Design the sacrificial stop piece for a robot's shoulder joint. Two of them stand side by side on each flank of a cast dog on the arm, at radii of 186 and 222 mm from the joint's axis. Each has a flat seat with an M6 thread at its centre. The opposing lug on the turret is left as cast, and its draft leans its face 1.5° from the seats; it is 40 mm from them where it first touches the rim.

The drive can press on a pair with 7,780 N m, which they must survive unharmed. If the axis runs away, one pair has to absorb 2.9 kJ, and the arm should stand within about 6.5° of first contact. Spent pieces are changed on site with a hexagon key, from the lug's side. The arm is painted and works indoors. Yearly need: 3,200.

The pair shares the drive's push over both radii: 7,780 / (0.186 + 0.222) = 19 kN each. The same piece must collapse at a steady, much higher force in a runaway. A thin-walled steel cup does both, turned from S235 bar and painted.

At the mean radius of 204 mm, 22 mm of stroke is about 6.2°. Taking 2.9 kJ over it asks for 66 kN a cup. I choose 22 mm outside and a 2.25 mm wall, estimated to fold at 67 kN. That leaves little in hand, so sample cups must be crushed. Under 19 kN the wall's section of 140 mm² sees 137 MPa, below yield.

The rim must bear that push too. A chamfer of half the wall, 1.125 mm, would leave 66 mm², which would see 290 MPa against a yield of 235. So the chamfer is only 0.5 mm, which leaves 106 mm² at 180 MPa where the rim bears all round. The sample cups must also show that so small a chamfer still starts the fold.

On faces left as cast, the rim doesn't bear all round. The lug's draft brings one edge into touch 0.55 mm before the other, while the wall gives only 0.02 mm elastically, so that edge yields first. The seats are as cast too, and can be uneven by tenths of a millimetre. No change to the cup cures that. I ask the turret's designer to mill the lug's face, and the arm's designer to mill the dog's seats, parallel at first contact. Both castings need 4 mm of stock there, to keep the 40 mm. The brief leaves the lug as cast, so the lead engineer must allow its milling. Until both are milled, the cups don't survive the drive's push unharmed. Milling and turning still leave a few hundredths, by which a rim beds in at the first push; the 22 mm of stroke can spare them.

The 22 mm diameter leaves 14 mm between neighbours. Length is 40 mm, to meet the lug. The floor is only 3 mm, as it lies flat on its seat, so 37 mm of wall remains to fold. The 17.5 mm bore admits the screw's head and the key, and the chamfered rim starts the fold.

CAD program (CadQuery, mm):

```python
"""Shoulder crush cup."""

import cadquery as cq

LEAD_IN = 0.6
CLEAR = {3: 3.4, 4: 4.5, 5: 5.5, 6: 6.6, 8: 9, 10: 11, 12: 13.5, 16: 17.5}
# the steel cups of J2's and J3's stops fold over 22 mm, and are then renewed
d, wall, chamfer = 22, 2.25, 0.5  # the shoulder's small chamfer leaves its rim 106 mm2 for the drive's push
STOP_CUP_FLOOR, STOP_CUP_LENGTH = 3, 40
STOP_CUP_BOLT = 6

# A crush cup, screwed down by its floor; the rim's chamfer starts the first fold.
result = (
    cq.Workplane("XY")
    .circle(d / 2)
    .extrude(STOP_CUP_LENGTH)
    .faces("<Z")
    .chamfer(LEAD_IN)
    .faces(">Z")
    .chamfer(chamfer)
    .faces(">Z")
    .workplane()
    .hole(d - 2 * wall, STOP_CUP_LENGTH - STOP_CUP_FLOOR)
    .faces("<Z")
    .workplane()
    .hole(CLEAR[STOP_CUP_BOLT])
)
```
